- Fixed contact round the tail of a robot mouse: when the tail is pushed over, it touches this piece and closes a circuit.
- Datum: the tail's axis at the top face of a 1 mm circuit board.
- Tail: 2 mm across, upright, free to lean any way from a hinge 4 mm above the board.
- It should close at 20 to 35° of lean in every direction, and never by itself as the mouse shakes; keep 2.5 mm of air.
- Fixing: one 1.3 mm plated hole, 5.3 mm in front of the axis, soldered.
- Load: about 0.34 N from the tail in a light touch, more when someone bends it by hand.
- It is lowered over the tail from above.
- Yearly need: 10,000.

One bent wire can be post and ring together. It is 1.0 mm music wire, which keeps its shape when knocked, tinned to take solder.

The coil's mean radius is 4.4 mm, so the gap to the tail is 4.4 - 0.5 - 1 = 2.9 mm. Set 9 mm above the board, 5 mm over the hinge, it meets the tail at 28° on average; as the coil climbs, this varies from about 26 to 31°.

The leg passes through the board and stands 1 mm out below for its solder. A knee of 2 mm radius turns it into a tangent that runs smoothly into the coil. The coil covers 350° and rises 1.3 mm a turn; lying flat, its end would run into its start.

In a light touch the leg sees 0.34 x 9 = 3.1 Nmm at the board, and 3.1 / 0.098 mm³ = 31 MPa. That leaves ample room for rough hands.

The part in FreeCAD (millimetres):

```python
"""Tail ring. Up the leg, along a tangent and once round the tail, which stands on the origin."""

from math import acos, atan, cos, degrees, pi, radians, sqrt, tan
import FreeCAD as App
import Part
from FreeCAD import Vector

BOARD = 1.0
TAIL_Y = 52.3
RING_LEG_Y = 47
LEAD_OUT = 1  # of tail and ring, under the board
RING_WIRE, RING_BEND = 1.0, 2
RING_R, RING_HIGH, RING_ARC, RING_PITCH = 4.4, 9, 350, 1.3


def cosd(a): return cos(radians(a))


RING_LEG = TAIL_Y - RING_LEG_Y
RING_RISE = degrees(atan(RING_PITCH / (2 * pi * RING_R)))
RING_REACH = sqrt(RING_LEG**2 - RING_R**2) / cosd(RING_RISE)
RING_START = -90 - degrees(acos(RING_R / RING_LEG))

helix = Part.makeHelix(RING_PITCH, RING_PITCH * RING_ARC / 360, RING_R, 0, True)
helix.Placement = App.Placement(
    Vector(0, 0, RING_HIGH - RING_PITCH / 2), App.Rotation(Vector(0, 0, 1), RING_START)
)
turn = helix.Edges[0]
start, ahead = turn.valueAt(turn.FirstParameter), turn.tangentAt(turn.FirstParameter)
up = Vector(0, 0, 1)
knee = start - ahead * RING_REACH
foot = Vector(knee.x, knee.y, -BOARD - LEAD_OUT)

# The bend at the knee takes this much off both straights
half_bend = (90 - RING_RISE) / 2
setback = RING_BEND * tan(radians(half_bend))
bend_from = knee - up * setback
bend_mid = knee + (ahead - up).normalize() * (RING_BEND / cosd(half_bend) - RING_BEND)
bend_to = knee + ahead * setback

path = Part.Wire([
    Part.LineSegment(foot, bend_from).toShape(),
    Part.Arc(bend_from, bend_mid, bend_to).toShape(),
    Part.LineSegment(bend_to, start).toShape(),
    turn,
])

profile = Part.Wire(Part.makeCircle(RING_WIRE / 2, foot))
result = path.makePipeShell([profile], True, False)
Part.show(result)
```
